A vacuum reservoir made from steel tube with a 5 mm wall needs threaded ports: three in its back, 45 mm apart, and one underneath as a drain. Design one boss for all four places, 1,200 a year.

Take the tube's outer face as datum. The boss goes into a 20 mm hole there. From outside it takes G1/4 male threads up to 12 mm long. The drain plug seals on a flat ring of 18 mm outside diameter. One fitting carries a strainer 11.2 mm in diameter and 32 mm long, which must pass through into the tube. Water has to run out of the drain completely.

The joint to the tube must be airtight at 85 kPa of vacuum. The frame is powder coated afterwards.

A 5 mm wall can't hold a 12 mm thread, so the boss adds the length: 10 mm outside the wall and 4 mm within it, tapped right through. The open bore also lets the strainer pass.

It is turned from S235 bar, which welds to the tube without trouble. A 19.7 mm spigot centres it in the 20 mm hole. The 24 mm body forms a shoulder that sits on the wall and gives the fillet weld an edge to run round. The spigot is 4 mm long, less than the nominal thickness of the wall. The tube's wall may be 10% thin, and a 5 mm spigot would then stand up 0.5 mm inside and hold back water at the drain; this one ends at least 0.5 mm below the inner face. The 14 mm of thread take the 12 mm male thread.

The outer face, 23 mm across inside its 0.5 mm chamfer, is wide enough for the 18 mm sealing ring. I have the thread tapped after welding, so that the heat can't distort it. For the powder coating the thread is plugged and the outer face masked, because powder would jam the fittings and spoil the seat of the sealing ring.

The part in CadQuery (millimetres):

```python
"""Port boss."""

import cadquery as cq

G14 = (13.157, 1.337)
EDGE = 0.5
SPIGOT_L = 4  # ends below the inner face of even a thin wall, 4.5 mm, so that the drain empties
BOSS_D, BOSS_H, BOSS_HOLE, BOSS_PLAY = 24, 10, 20, 0.3

spigot = (BOSS_HOLE - BOSS_PLAY) / 2
boss = (
    cq.Workplane("XY")
    .circle(BOSS_D / 2)
    .extrude(BOSS_H)
    .faces("<Z")
    .workplane()
    .circle(spigot)
    .extrude(SPIGOT_L)
    .faces("<Z or >Z")
    .edges()
    .chamfer(EDGE)
    .faces(">Z")
    .workplane()
    .hole(G14[0])
)

result = boss
```
